Three of these hold the fixed plate of a holding brake at its distance from the magnet. Their length decides how far the brake opens.

- Between plate and magnet lie a friction disc of 4 ± 0.025 mm and a sliding armature of 3.8 ± 0.012 mm
- The free gap must come out between 0.1 and 0.2 mm
- An M4 screw passes through each and clamps it; the screws lie on a 99 mm circle
- The disc turns beside them, 91 mm across
- The armature is slotted to slide along them, and pushes each sideways with 41 N when the brake holds
- Dry, up to 120 °C
- Quantity: 36,000 a year

Length comes first: 4 + 3.8 + 0.15 = 7.95 mm. Disc and armature use up 0.037 of the 0.05 mm allowed each way, so the spacer gets ±0.012 mm. No pressing or parting-off holds that, and both ends are ground.

The blank is a plain tube, which suits sintered steel: it is pressed to shape with its bore, and only the length needs work. Steel also gives the sliding armature a hard guide.

The bore is 4.3 mm, close on the M4 screw, so the three guides stay near their places. The outside is 7 mm. That leaves a 1.35 mm wall and keeps 0.5 mm between the spacer and the turning disc (49.5 − 3.5 − 45.5 mm).

The part in FreeCAD (millimetres):

```python
"""Brake spacer."""

import FreeCAD as App
import Part
from FreeCAD import Vector

BRAKE_PLATE_AT = 136.7
PLATE_T = 3.8
DISC_T = 4
BRAKE_GAP = 0.15
DISC_AT = BRAKE_PLATE_AT + PLATE_T
ARMATURE_AT = DISC_AT + DISC_T
POLE_AT = ARMATURE_AT + PLATE_T + BRAKE_GAP
SPACER_L = POLE_AT - DISC_AT
SPACER_D = 7
SPACER_BORE = 4.3
outside = SPACER_D
bore = SPACER_BORE
length = SPACER_L

tube = Part.makeCylinder(outside / 2, length)
tube = tube.cut(Part.makeCylinder(bore / 2, length))

result = tube
Part.show(result)
```
